An upper arm of a small robot is a frame of two members joined by a 3 mm web, and this is the undriven one. From its shoulder pin, M3, the elbow pin, also M3, is 80 mm away on the same line. The web stands square to the member along that line; its tabs lie from 10.5 to 17.5 mm and from 65.5 to 69 mm, and an M3 screw at 45 mm pulls it in. A fixed rib lies on one side at the shoulder and a forearm on the other at the elbow, with planes 3.4 mm apart, and both must swing freely. The arm's bending moment is at most 0.13 N m, when the shoulder servo stalls, and a stalled elbow servo adds 11 N along the member. We need 3,000 a year, as light as is sensible.

The 3.4 mm between rib and forearm planes fixes the thickness: 3 mm sheet leaves 0.2 mm on each side. Plywood is light, and a laser cuts outline, pivots and mortises in one setting.

I choose a straight bar 11 mm wide with round ends, 91 mm overall. The web's mortises are 3.2 mm high and leave 3.9 mm of wood above and below. Even if this member took the whole moment, that section would see 130 N mm / 59 mm³ = 2.2 MPa, so the width serves the joint more than the strength.

Both pivot holes are 3.2 mm, for M3 screws that must turn freely, with 3.9 mm of wood round them. The web's screw gets the same hole at 45 mm, between the two mortises.

The part in OpenSCAD (millimetres):

```openscad
// Left upper arm.

$fn = 96;

T = 3;  // plywood
PLAY = 0.2;  // added to each mortise's length and height
M3_HOLE = 3.2;
ARM = 80;
UPPER_W = 11;
WEB_FROM = 10.5;
WEB_TO = 69;
WEB_TABS = [[WEB_FROM, 17.5], [65.5, WEB_TO]];
WEB_SCREW = 45;
eps = 0.01;

module holes(points, d = M3_HOLE) {
    for (p = points)
        translate(p) circle(d = d);
}

module bar(start, end, width) {
    hull()
        for (x = [start, end])
            translate([x, 0]) circle(d = width);
}

module mortise(x, y, length, height) {
    translate([x, y])
        square([length + PLAY, height + PLAY], center = true);
}

module web_seat() {
    holes([[WEB_SCREW, 0]]);
    for (tab = WEB_TABS)
        mortise((tab[0] + tab[1]) / 2, 0, tab[1] - tab[0], T);
}

difference() {
    linear_extrude(height = T)
        bar(0, ARM, UPPER_W);
    translate([0, 0, -eps])
        linear_extrude(height = T + 2 * eps) {
            holes([[0, 0], [ARM, 0]]);
            web_seat();
        }
}
```
